This is the fixed core of a drone's outrunner motor, carrying both shaft bearings and the stator. Measured up from the mount's face (z = 0), the mount offers a 25 mm pilot recess 1.7 mm deep and four M4 screws on a 32 mm circle at 45 degrees; the bearings are 10 x 22 x 6 mm, the lower at z = 1 to 7 and the upper at z = 16 to 22, with 1.5 mm below the upper outer ring for a preload spring of 17 x 21.7 mm; the stator, 40 mm in the bore and 15 mm high, starts at z = 7, and its coils hang 3 mm lower from 23 mm radius outward. The rotor pulls upward with 60 N and reacts 2 N m, the spring adds 60 N, and the magnets run only 0.4 mm from the stator, outdoors, on 1,200 motors a year.

A 0.4 mm air gap means that the bearing seats and the stator's seat must share an axis, so this is a turned part. I make it from 6061 in two chuckings and tap it in a jig.

The lower bearing enters from below and stops against a shoulder at z = 7. Upward thrust and preload, 120 N together, press it on that shoulder. Above it the bore narrows to 19 mm, then opens again at z = 14.5 for the spring and the upper bearing, which slides in its seat.

Outside, a 44 mm flange supports the stator and stays 1 mm inside the coils. The stator is bonded on a 39.94 mm spigot. Its 2 N m gives a shear of about 0.05 MPa over that area, so no key is needed. The M4 threads are 10 mm deep and run up between bearing seat and spigot. A 24.94 mm pilot centres the motor on its mount.

The model, in CadQuery:

```python
"""Motor base. The mount's face is at z = 10 here, so every height is 10 more than in the brief."""

import cadquery as cq

TAP_DRILL = {3: 2.5, 4: 3.3, 6: 5}
CAN_Z1 = 10
STATOR_BORE = 40
STATOR_Z = 17
STATOR_H = 15
BASE_D, BASE_PILOT_D, BASE_PILOT_H, BASE_WAIST, MOTOR_PCD, MOTOR_TAP = 44, 25, 1.5, 19, 32, 10
RACE_D = 22
RACE_W = 6
BASE_TOP = STATOR_Z + STATOR_H
RACE_Z = (11, BASE_TOP - RACE_W)
PRELOAD_GAP = 1.5


def turned(profile):
    """A solid of revolution from (radius, height) corners."""
    return cq.Workplane("XZ").polyline(profile).close().revolve(360, (0, 0, 0), (0, 1, 0))


def drilled(d, depth, core):
    """A blind hole with its drill point: a thread of diameter d over depth and the tap drill beyond it."""
    r, deep = core / 2, depth + 2
    return turned([(0, 0), (d / 2, 0), (d / 2, depth), (r, depth), (r, deep), (0, deep + 0.6 * r)])


BASE_Z = CAN_Z1 - BASE_PILOT_H
BASE_SKIN = [(BASE_PILOT_D / 2 - 0.33, BASE_Z), (BASE_PILOT_D / 2 - 0.03, BASE_Z + 0.3), (BASE_PILOT_D / 2 - 0.03, CAN_Z1), (BASE_D / 2, CAN_Z1), (BASE_D / 2, STATOR_Z),
             (STATOR_BORE / 2 - 0.03, STATOR_Z), (STATOR_BORE / 2 - 0.03, BASE_TOP - 0.5), (STATOR_BORE / 2 - 0.53, BASE_TOP)]
SEAT_R = RACE_D / 2 + 0.01  # for bearing 6900: the lower one is bonded in and takes the thrust on its shoulder, the upper one slides
PRELOAD_Z = RACE_Z[1] - PRELOAD_GAP
BASE_INSIDE = [(SEAT_R + 0.3, BASE_TOP), (SEAT_R, BASE_TOP - 0.3), (SEAT_R, PRELOAD_Z), (BASE_WAIST / 2, PRELOAD_Z), (BASE_WAIST / 2, RACE_Z[0] + RACE_W),
               (SEAT_R, RACE_Z[0] + RACE_W), (SEAT_R, BASE_Z + 0.3), (SEAT_R + 0.3, BASE_Z)]

blank = turned(BASE_SKIN + BASE_INSIDE)
tap = drilled(4, MOTOR_TAP, TAP_DRILL[4]).val()
taps = (
    cq.Workplane("XY", origin=(0, 0, CAN_Z1))
    .polarArray(MOTOR_PCD / 2, 45, 360, 4)
    .eachpoint(lambda loc: tap.moved(loc), useLocalCoordinates=True)
)

result = blank.cut(taps)
```
